This is the fixed heart of a flooded, ducted boat thruster: it carries motor and shaft in the middle of the duct. The datum is the duct's inlet plane on its axis, with z aft.
- Two bushes, 8.08 mm outside, press in from both ends, 7.5 mm deep. Their flanges seat at z = -4 and z = 33.
- Stator: bore 12, from z = 11 to 31, its windings 2 mm longer at each end. The rotor round it is 37 mm across and starts at z = 11, as does the propeller's cup over it, 42 mm across.
- Duct: four pockets at 45° to the upright, 10.6 wide, open forward, 13 deep, outer face at radius 39.9. Draft brings these down to 10.3 wide and radius 39.76 at the floor. One 2.9 mm tapping screw comes in radially at z = 8 in each.
- A nose cone, 42 mm across, meets the front with two such screws, 14 mm either side of the axis.
- The 10 mm motor lead, its plug already fitted, leaves forward, 13 mm above the axis.
- Thrust 40 N, torque 1.0 N m peak. 300 a year.

Arms, a thin tube and an open slot in one piece would need a costly mould for 300 a year, so I sinter it in PA12. Printing isn't exact enough for bearings. The 8 mm bore is therefore reamed right through in one pass, which puts both bushes in line. A bore printed at its finished size would leave the reamer nothing sure to cut, so it is drawn and printed at 7.6 mm. Its end chamfers are 0.5 mm, of which reaming leaves 0.3 to lead the bushes in.

The tube is 11.5 mm across, 0.5 less than the stator's bore. That gap is for adhesive, with the stator centred from the reamed bore in a jig. A 15 mm shoulder sets its height, and the pod is sunk to z = 6 round it to clear the windings. The rim ends at z = 9, 2 mm short of the rotor. The arms' roots stand 0.9 mm higher, which leaves 1.1 mm to the propeller's cup.

Four slim arms reach the duct. Each takes 10 N of thrust, and on a root of 5.6 x 13 mm that is about 2 MPa. Peak torque adds about 3.

The arms' feet end at radius 39.6, which is 0.17 mm inside the pockets near their floor. Sintering holds about 0.15 there, so feet that ended at 39.7, with only 0.07 mm to spare, could jam.

The lead's plug won't pass a closed hole. So the pod has a slot 10.6 mm wide, open at the top between two arms, and the lead is laid in from the side.

The model, in CadQuery:

```python
"""Stator base. Four swept arms round the bearing tube; the stator is bonded on the tube in a jig that centres it on the reamed bore.
Its lead, with the plug already on it, is laid into the open slot from the side."""

import cadquery as cq

POD_R, POD_Z, ARM_SCREW_Z, ARM_FOOT_W, ARM_FOOT_R, ARM_FOOT_Z = 21, (-4, 9), 8, 10, (36.5, 39.6), (3, 13)
ARM_PHASE = 45  # the lead's slot opens upward, between two arms
TUBE_D = 11.5
TUBE_END = 33
BORE_D, BORE_CHAMFER = 7.6, 0.5  # as printed; the bore is then reamed to 8, which leaves 0.3 of each chamfer
TUBE_CHAMFER = 0.4
NOSE_SCREW_X = 14
LEAD_Y = 13
MOTOR_LEAD_D = 10
STATOR_BORE = 12
STATOR_Z = (11, 31)

foot = (
    cq.Workplane("XY")
    .box(ARM_FOOT_R[1] - ARM_FOOT_R[0], ARM_FOOT_W, ARM_FOOT_Z[1] - ARM_FOOT_Z[0], centered=(False, True, False))
    .translate((ARM_FOOT_R[0], 0, ARM_FOOT_Z[0]))
    .edges(">X and >Z")
    .chamfer(0.6)
)
arm = (
    cq.Workplane("YZ", origin=(POD_R - 2, 0, 0))
    .moveTo(0, 3)
    .ellipse(2.8, 6.5)
    .workplane(offset=ARM_FOOT_R[0] + 0.5 - (POD_R - 2))
    .moveTo(0, ARM_SCREW_Z)
    .ellipse(3, 4.8)
    .loft()
    .union(foot)
    .copyWorkplane(cq.Workplane("YZ", origin=(ARM_FOOT_R[1], 0, ARM_SCREW_Z)))
    .hole(2.3, 10)
)

base = (
    cq.Workplane("XZ")
    .polyline([
        (BORE_D / 2 + BORE_CHAMFER, POD_Z[0]),
        (POD_R, POD_Z[0]),
        (POD_R, POD_Z[1]),
        (POD_R - 2.5, POD_Z[1]),
        (POD_R - 2.5, 6),
        ((STATOR_BORE + 3) / 2, 6),
        ((STATOR_BORE + 3) / 2, STATOR_Z[0]),
        (TUBE_D / 2, STATOR_Z[0]),
        (TUBE_D / 2, TUBE_END - TUBE_CHAMFER),
        (TUBE_D / 2 - TUBE_CHAMFER, TUBE_END),
        (BORE_D / 2 + BORE_CHAMFER, TUBE_END),
        (BORE_D / 2, TUBE_END - BORE_CHAMFER),
        (BORE_D / 2, POD_Z[0] + BORE_CHAMFER),
    ])
    .close()
    .revolve(360, (0, 0, 0), (0, 1, 0))
)
for k in range(4):
    base = base.union(arm.rotate((0, 0, 0), (0, 0, 1), ARM_PHASE + 90 * k))

nose_screws = cq.Workplane("XY").rarray(2 * NOSE_SCREW_X, 1, 2, 1).circle(2.3 / 2).extrude(7, both=True)
lead_slot = (
    cq.Workplane("XY", origin=(0, POD_R, POD_Z[0]))
    .slot2D(2 * (POD_R - LEAD_Y) + MOTOR_LEAD_D + 0.6, MOTOR_LEAD_D + 0.6, 90)
    .extrude(POD_Z[1] - POD_Z[0])
)

result = base.cut(nose_screws).cut(lead_slot)
```
